This is the side skin of a driverless vehicle with a 1,400 mm long body. Datum: mid-length (y) and floor (z). It may fill z = 30 to 760.

It screws to threads in the frame and the end walls: M5 at y = −550, 0, 550, z = 230; y = −450, 0, 450, z = 728; and y = ±680, z = 80; M4 at y = ±680, z = 260 and 700. The frame is welded, so allow about 0.7 mm of scatter.

Two removable covers lie on its face: 400 × 296 mm centred at (−365, 492) and 660 × 336 mm at (210, 472), both with M4 screws 10 mm inside their edges. Sounders at y = ±590, z = 690 have M4 screws 100 mm apart and an M12 socket at y = ±560.

Scanners at both ends look out sideways between z = 130 and 180, from 82 mm inside the end. Caster wheels at y = ±360 must be reachable for cleaning. 60 a year.

The frame carries the loads, so this is a flat skin: 2 mm DC01 sheet, laser-cut and powder-coated. A flat blank needs no tooling, which suits 60 a year.

The outline is 1,400 by 730 mm. A notch 82 mm deep and 50 mm high at each end leaves the scanners' view free. Two arches, 240 mm wide and reaching 165 mm above the floor, open the casters to a brush.

Each cover laps its opening by 20 mm, so the openings are 360 × 256 and 620 × 296 mm. The M4 rivet nuts sit in 6 mm holes in the middle of that lap. An 85 mm web is left between the openings.

The screws into frame and end walls get large holes, 7 mm for M5 and 5.5 mm for M4, which take up the weldment's scatter. The sounders need no adjustment, so their M4 holes are 4.5 mm, with 13 mm for the M12 sockets.

The model, in OpenSCAD:

```openscad
// Aisle panel.

$fn = 96;

BOTH = [1, -1];
CLEAR_M4 = 4.5;
WIDE_M4 = 5.5;  // holes that take up a weldment's scatter
WIDE_M5 = 7;
NUT_HOLE_M4 = 6;
SKIN = 2;
HEAVY = 12;

function pm(size, centre = 0) = [centre - size / 2, centre + size / 2];

function grid(us, vs) = [for (u = us, v = vs) [u, v]];

// Four points, u by v apart.
function corners(u, v, centre = [0, 0]) = grid(pm(u, centre[0]), pm(v, centre[1]));

BODY_L = 1400;
BODY_TOP = 760;
SKIRT_Z = 30;
GROOVE_Z = 130;
GROOVE_TOP = 180;
GROOVE_DEEP = 82;
ARCH_W = 240;
ARCH_TOP = 165;
SILL_SCREW_Z = 80;
FLANGE_SCREW = 20;
FLANGE_SCREWS_Z = [260, 700];
COVER_LAP = 20;  // control plate and hatch lap over their openings
CONTROL_AT = [-365, 492];
CONTROL_W = 400;
CONTROL_H = 296;
CONTROL_SCREWS = corners(CONTROL_W - COVER_LAP, CONTROL_H - COVER_LAP, CONTROL_AT);
HATCH_AT = [210, 472];
HATCH_W = 660;
HATCH_H = 336;
HATCH_SCREWS = corners(HATCH_W - COVER_LAP, HATCH_H - COVER_LAP, HATCH_AT);
BOX_Y = 590;
SOUNDER_Z = 690;
SOUNDER_SCREWS = 100;
SOUNDER_LEAD = 30;
TUBE = 40;
BASE_H = 60;
BASE_Z = 200;
BASE_MID = BASE_Z + BASE_H / 2;
RING_TOP = BODY_TOP - HEAVY;
RING_MID = RING_TOP - TUBE / 2;
BASE_SCREWS_Y = [-550, 0, 550];
RING_SCREWS_Y = [-450, 0, 450];
CASTER_Y = 360;
SOCKET_HOLE = 13;

module round_holes(points, d) {
    for (p = points)
        translate(p) circle(d = d);
}

module rounded_rectangle(w, h, r) {
    offset(r = r) square([w - 2 * r, h - 2 * r], center = true);
}

module opening(centre, w, h, r = 3) {
    translate(centre) rounded_rectangle(w, h, r);
}

module caster_arch() {
    hull()
        for (s = BOTH)
            translate([0, s * (ARCH_TOP - ARCH_W / 2)])
                circle(d = ARCH_W, $fn = 192);
}

SIDE_SCREWS_M5 = concat(
    grid(BASE_SCREWS_Y, [BASE_MID]),
    grid(RING_SCREWS_Y, [RING_MID]),
    grid(pm(BODY_L - 2 * FLANGE_SCREW), [SILL_SCREW_Z])
);
SIDE_SCREWS_M4 = grid(pm(BODY_L - 2 * FLANGE_SCREW), FLANGE_SCREWS_Z);

module side_outline() {
    difference() {
        translate([0, (BODY_TOP + SKIRT_Z) / 2])
            rounded_rectangle(BODY_L, BODY_TOP - SKIRT_Z, 2);
        for (s = BOTH) {
            opening([s * BODY_L / 2, (GROOVE_Z + GROOVE_TOP) / 2],
                    2 * GROOVE_DEEP, GROOVE_TOP - GROOVE_Z);
            translate([s * CASTER_Y, 0]) caster_arch();
        }
        round_holes(SIDE_SCREWS_M5, WIDE_M5);
        round_holes(SIDE_SCREWS_M4, WIDE_M4);
    }
}

module panel() {
    rotate([90, 0, 90])
        linear_extrude(height = SKIN)
            difference() {
                side_outline();
                opening(CONTROL_AT, CONTROL_W - 2 * COVER_LAP, CONTROL_H - 2 * COVER_LAP, 8);
                opening(HATCH_AT, HATCH_W - 2 * COVER_LAP, HATCH_H - 2 * COVER_LAP, 8);
                round_holes(concat(CONTROL_SCREWS, HATCH_SCREWS), NUT_HOLE_M4);
                for (s = BOTH) {
                    round_holes(grid(pm(SOUNDER_SCREWS, s * BOX_Y), [SOUNDER_Z]), CLEAR_M4);
                    round_holes([[s * (BOX_Y - SOUNDER_LEAD), SOUNDER_Z]], SOCKET_HOLE);
                }
            }
}

panel();
```
